Two of these carry the lower pivot of a crane's hydraulic jack on the front of its mast, so 4,000 are needed a year. Measured from the pivot's axis, the mast's flat front face is 42.7 mm away, square to the face, and leans back 19° from vertical. The pair stands 37 mm apart, with the jack's foot between them on an M20 bolt. The jack leans back 7° to 15° as it works, and its body then comes down to 34 mm above the pivot's axis. It pushes down along its own line with up to 52 kN at proof load, shared by the two. Weather and road salt reach the joint.

The jack pushes almost along the mast's face, so the lug is a plate that runs down the face below the pivot. It meets the mast from 25 mm above the pivot to 110 mm below it, a weld line of 143 mm.

Each lug carries 26 kN at a lever of 42.7 mm, or 1.1 kN·m. Ten millimetres of S355 over that length sees about 33 MPa in bending. The bolt's bearing pressure is 26,000/(20 × 10) = 130 MPa.

In front of the 20.5 mm hole there are 19 mm of steel. The top edge, 25 mm above the pivot, leaves 9 mm under the jack's body. The front corners are rounded to 15 mm.

The plate is laser-cut with a smaller hole. The pivot is drilled through both lugs after welding, so that the bolt lines up, and the lugs are powder-coated with the mast.

The model, in CadQuery:

```python
"""Jack lug."""

from math import cos, radians, sin, tan
import cadquery as cq

PLATE = 10  # the lug's thickness
FLANGE_Z = 244
FLANGE_T = 12
SWIVEL_FLANGE_T = 15
MAST = 90
LEAN = 19
MAST_FOOT = FLANGE_Z + SWIVEL_FLANGE_T + FLANGE_T
M20_HOLE = 20.5
JACK_PIN = (38, 430)


def polar(r, angle):
    return r * cos(radians(angle)), r * sin(radians(angle))


def on_mast(y):
    return (MAST / 2 / cos(radians(LEAN)) - (JACK_PIN[1] + y - MAST_FOOT) * tan(radians(LEAN)) - JACK_PIN[0], y)


x, y = on_mast(-110)
dx, dy = polar(8, LEAN)

result = (
    cq.Workplane("XY")
    .polyline([on_mast(25), (x, y), (x + dx, y + dy), (29, -15), (29, 25)])
    .close()
    .moveTo(0, 0)
    .circle(M20_HOLE / 2)
    .extrude(PLATE / 2, both=True)
    .edges("|Z")
    .edges(">X")
    .fillet(15)
)
```
